Backbone of an upper hull on an underwater vehicle; the same part serves port and starboard. Ten a year, in sea water.

Datum: the face that seats on the frame; x forward from the vehicle's middle, y across.

- Frame: plates at x = ±270, each with four M8 threads at ±50 along and ±18 across.
- Hull parts under it, each on two M6 screws at y = ±30: x = −480, −395, −160.5, −90, 90, 160.5, 425 and 550. The end ones are 20 mm thick.
- An instrument shelf hangs on a side wall at y = −50: M6 at x = −135, 20 and 160, 18 mm from the datum face.
- A cable window in the aft plate must stay open beyond y = 36, for at least 60 mm about x = −270.
- A pressure housing leaves 33 mm of depth.
- Load: 1 kN of flooded hull, spread along it, acting across the beam (along y) at the hull's axis, 134 mm from the datum face.

The beam needs a flat seat for many screws and an upright wall for the shelf, so a channel gives both without welding. I saw it from 100 × 30 × 5 mm 6061-T6, which resists sea water once anodised. Its 30 mm depth stays within the 33 mm that the housing leaves.

It is 1049 mm long and stops 0.5 mm inside the outer faces of the end parts. Strength is ample. The front overhang carries 276 N at 145 mm, or 40 N m, which gives 2 MPa of bending in the full section. Twist counts for more: 276 N at 134 mm from the web is 37 N m, and an open channel, 150 × 5 mm when unfolded, takes that at about 30 MPa of shear. The alloy yields in shear at about 140 MPa.

That makes the notch affordable. It is 80 mm long with 8 mm corners and takes 14 mm off one edge, flange included, so the cable window stays open. There the bending stress is about 3 MPa, and the aft overhang's twist, 28 N m on the 111 × 5 mm that is left, again gives about 30 MPa of shear.

All holes are plain clearance holes, drilled in a jig: 9 mm for M8 and 6.6 mm for M6. One beam carries the holes for both hulls, which saves a second version.

CAD program (CadQuery, mm):

```python
"""Upper beam."""

import cadquery as cq

CLEAR = {3: 3.4, 4: 4.5, 5: 5.5, 6: 6.6, 8: 9, 16: 16.5}
UPPER_Z = 845
SEAM_AFT, SEAM_FORE = -395, 425
BOW_BARREL = 135
TAIL_BARREL = 95
PILLAR_X = 270
CROSS_Z = 787
BEAM_NOTCH_L = 80
NOTCH_R = 8
BEAM_W, BEAM_H, BEAM_T, BEAM_TOP = 100, 30, 5, 134
BEAM_SCREW_Y = 30
END_BOLT = (50, 18)
WAY_W = 44
RING_T = 20
TAIL_RING_X = SEAM_AFT - TAIL_BARREL + RING_T / 2
NOSE_RING_X = SEAM_FORE + BOW_BARREL - RING_T / 2
STOP_BLOCK = (84, 41, 20)
STOP_PLAY = 0.5
CONTROL_SADDLES = (-90, 90)
TUBE_L = 280
CAP_FLANGE = 10
CONTROL_HALF = TUBE_L / 2
SHELF_BOLTS = (-135, 20, 160)
FLANGE_BOLT = 116
BOTH = (-1, 1)


def corners(x, y):
    return [(i * x, j * y) for i in BOTH for j in BOTH]


RING_XS = (TAIL_RING_X, SEAM_AFT, SEAM_FORE)
STOP_XS = [s * (CONTROL_HALF + CAP_FLANGE + STOP_PLAY + STOP_BLOCK[2] / 2) for s in BOTH]
BEAM_AFT, UPPER_BEAM_END = TAIL_RING_X - RING_T / 2 + 0.5, NOSE_RING_X + RING_T / 2 - 0.5
BEAM_NOTCH_H = CROSS_Z + WAY_W / 2 - UPPER_Z + BEAM_W / 2


def channel(end, screw_xs):
    """A hull's backbone, lying on its web."""
    outer, inner = BEAM_W / 2, BEAM_W / 2 - BEAM_T
    return (
        cq.Workplane("YZ", origin=(BEAM_AFT, 0, 0))
        .polyline([
            (-outer, 0), (outer, 0), (outer, BEAM_H), (inner, BEAM_H),
            (inner, BEAM_T), (-inner, BEAM_T), (-inner, BEAM_H), (-outer, BEAM_H),
        ])
        .close()
        .extrude(end - BEAM_AFT)
        .copyWorkplane(cq.Workplane("XY"))
        .pushPoints([(x, s * BEAM_SCREW_Y) for x in screw_xs for s in BOTH])
        .circle(CLEAR[6] / 2)
        .cutBlind(BEAM_T)
    )


def make_upper_beam():
    # in the port hull it lays the aft end plate's window open for the main lead
    notch = (
        cq.Workplane("XY")
        .box(BEAM_NOTCH_L, 2 * BEAM_NOTCH_H, BEAM_H, centered=(True, True, False))
        .edges("|Z")
        .fillet(NOTCH_R)
        .translate((-PILLAR_X, BEAM_W / 2, 0))
    )
    return (
        channel(UPPER_BEAM_END, [*RING_XS, NOSE_RING_X, *CONTROL_SADDLES, *STOP_XS])
        .copyWorkplane(cq.Workplane("XY"))
        .pushPoints([(s * PILLAR_X + x, y) for s in BOTH for x, y in corners(*END_BOLT)])
        .circle(CLEAR[8] / 2)
        .cutBlind(BEAM_T)
        .copyWorkplane(cq.Workplane("XZ", origin=(0, -BEAM_W / 2, 0)))
        .pushPoints([(x, BEAM_TOP - FLANGE_BOLT) for x in SHELF_BOLTS])
        .circle(CLEAR[6] / 2)
        .cutBlind(-BEAM_T)
        .cut(notch)
    )


result = make_upper_beam()
```
